This sliding arm links a module's pull sleeve to its side catch. Datum in mm: x back from the flange's rear face, depth outward from the arm's inner face, height from the housing seam.

- Sleeve: shelves at heights ±2.8, closing to ±2.7 at their ends, x = -11.3, which slope 15°; joined by a push, without tools.
- Flange passage, from x = -1.3: depth -0.1 to 3.4, height -1.35 to 1.25, and up to 4.05 at depths below 1.55.
- Catch: a cam below the seam, its 25° flank running from (4.6, 0.75) to (1.05, 2.4), must move 2.3 inward as the arm moves 5 forward.
- Return spring: 2.8 diameter, 8.8 long when fitted, front end x = 4.7, axis at depth 0.7, height 2.5; must stay on the arm during assembly.
- Stop: housing step at x = -0.3, reaching 1.8 inward.
- Pull 50 N; slides on nickel plate; must not conduct.
- 100,000 a year, plus as many mirrored.

Acetal slides well on nickel, does not conduct, and is tough enough to snap. The arm is built up as steps from one flat inner face, so a two-part mould without slides makes it.

The front is a fork of two prongs, each 1.7 x 2.1 mm. Its barbs stand 0.8 mm out, so the prongs bend up to 0.7 mm once, at about 3 x 0.7 x 1.7 / (2 x 7.9²) = 2.9% strain. Under 50 N each prong sees 25/3.57 + 25 x 1.3/1.01 = 39 MPa; acetal yields at about 65 at room temperature.

A keel below the seam carries the 25° wedge. The notch that clears the cam lies in the path of the pull, so its corner is rounded to R0.7.

A lug 4.3 mm long starts at x = 4.7 and meets the housing's step after 5 mm. Two tangs, 0.9 mm long, reach into the ends of the return spring and hold it while the arm is laid in.

CAD program (FreeCAD, mm):

```python
"""Latch arm. Its y is the height above the housing seam, and its z the depth outward from the arm's inner face."""

from math import hypot, radians, tan
import FreeCAD as App
import Part
from FreeCAD import Vector

FLANGE_T = 1.3
FACE_DRAFT = 0.5
WING_X = 0.3
RAMP = 25
PLAY = 0.1
ARM_TIP, ARM_END, ARM_IN, ARM_OUT, ARM_BACK = -12.9, 14.5, 13.7, 15.8, 17
DECK_T, PLATE_T, KEEL_T, KEEL_H, WEDGE_X, NOTCH_R = 1.1, 1.4, 0.8, 1.35, 6.3, 0.7
LUG_X, LUG_END, LUG_Y, TANG_L, TANG_W = 4.7, 9, 12.2, 0.9, 1.4
FORK_X, FORK_H, PRONG_T, BARB_X, BARB_H, UNDERCUT = -3.4, 2.6, 1.7, -11.3, 0.8, 15
RETURN_D = 2.8
RETURN_L = 8.8
RETURN_X = 4.7
RETURN_Z = DECK_T + RETURN_D / 2


def patch(x0, x1, y0, y1):
    return [(x0, y0), (x1, y0), (x1, y1), (x0, y1)]


def inset(outline, d):
    """The counterclockwise outline with each side moved inward by d, and its corners kept sharp."""
    normals = []
    for (x0, y0), (x1, y1) in zip(outline, outline[1:] + outline[:1]):
        length = hypot(x1 - x0, y1 - y0)
        normals.append(((y0 - y1) / length, (x1 - x0) / length))
    points = []
    for i, (x, y) in enumerate(outline):
        (ax, ay), (bx, by) = normals[i - 1], normals[i]
        k = d / (1 + ax * bx + ay * by)
        points.append((x + k * (ax + bx), y + k * (ay + by)))
    return points


def drafted(outline, z1, angle=FACE_DRAFT):
    """A pad that narrows from the XY plane to z1."""
    base = [Vector(x, y, 0) for x, y in outline]
    end = [Vector(x, y, z1) for x, y in inset(outline, abs(z1) * tan(radians(angle)))]
    sides = [[base[i - 1], base[i], end[i], end[i - 1]] for i in range(len(base))]
    faces = [Part.Face(Part.makePolygon([*points, points[0]])) for points in [base, end, *sides]]
    return Part.Solid(Part.Shell(faces))


def on_ramp(y):
    """The point at y on the ramp of the arm's wedge."""
    return WEDGE_X - (y - ARM_IN) / tan(radians(RAMP)), y


def cam_room():
    # Takes the catch's cam out of the arm's keel, and leaves the wedge; the corner that carries the pull is rounded ahead of the cam
    keel, front = ARM_BACK - KEEL_T, WING_X - NOTCH_R
    outline = [(front, ARM_IN - 1), on_ramp(ARM_IN - 1), on_ramp(keel), (front, keel)]
    points = [Vector(x, 0, y - ARM_IN) for x, y in outline]
    room = Part.Face(Part.makePolygon([*points, points[0]])).extrude(Vector(0, -(KEEL_H + 1), 0))
    corner = [e for e in room.Edges if all(abs(v.X - front) < 1e-6 and abs(v.Y) < 1e-6 for v in e.Vertexes)]
    return room.makeFillet(NOTCH_R, corner)


# Keel, deck, the fork that snaps into the sleeve, and the plate whose tangs keep the return spring
front, rear, top = RETURN_X - PLAY, RETURN_X + RETURN_L, RETURN_Z + RETURN_D / 2
barb, crest = BARB_X - 0.05, FORK_H + BARB_H
keel = [(-FLANGE_T, -KEEL_H), (WEDGE_X, -KEEL_H), (WEDGE_X, 0), (ARM_END, 0)]
deck = [*keel, (ARM_END, DECK_T), (-FLANGE_T, DECK_T)]
prong = [(-FLANGE_T, FORK_H), (barb, FORK_H), (barb + BARB_H * tan(radians(UNDERCUT)), crest), (barb - 0.3, crest), (ARM_TIP, FORK_H - PLAY)]
fork = prong + [(x, -y) for x, y in prong[::-1]]
tang = [(0, TANG_W / 2), (TANG_L, TANG_W / 4), (TANG_L, -TANG_W / 4), (0, -TANG_W / 2)]
plate = [(ARM_END, top), (rear, top), *[(rear - x, RETURN_Z + y) for x, y in tang], (rear, DECK_T),
         (front, DECK_T), *[(front + x, RETURN_Z - y) for x, y in tang], (front, top), (front - 3, top)]

arm = drafted(deck, ARM_BACK - ARM_IN)
for outline, y in ((deck + fork, ARM_OUT), (keel + plate + fork, ARM_IN + PLATE_T), (patch(LUG_X, LUG_END, 0, DECK_T), LUG_Y)):
    arm = arm.fuse(drafted(outline, y - ARM_IN)).removeSplitter()

slot_r = FORK_H - PRONG_T
slot_x = FORK_X - slot_r
slot_end = Part.Arc(Vector(slot_x, -slot_r, 0), Vector(FORK_X, 0, 0), Vector(slot_x, slot_r, 0)).toShape()
slot_sides = Part.makePolygon([
    Vector(slot_x, slot_r, 0),
    Vector(ARM_TIP - 1, slot_r, 0),
    Vector(ARM_TIP - 1, -slot_r, 0),
    Vector(slot_x, -slot_r, 0),
])
slot = Part.Face(Part.Wire([slot_end, *slot_sides.Edges])).extrude(Vector(0, 0, ARM_BACK - ARM_IN))

result = arm.cut(slot).cut(cam_room()).removeSplitter()
Part.show(result)
```
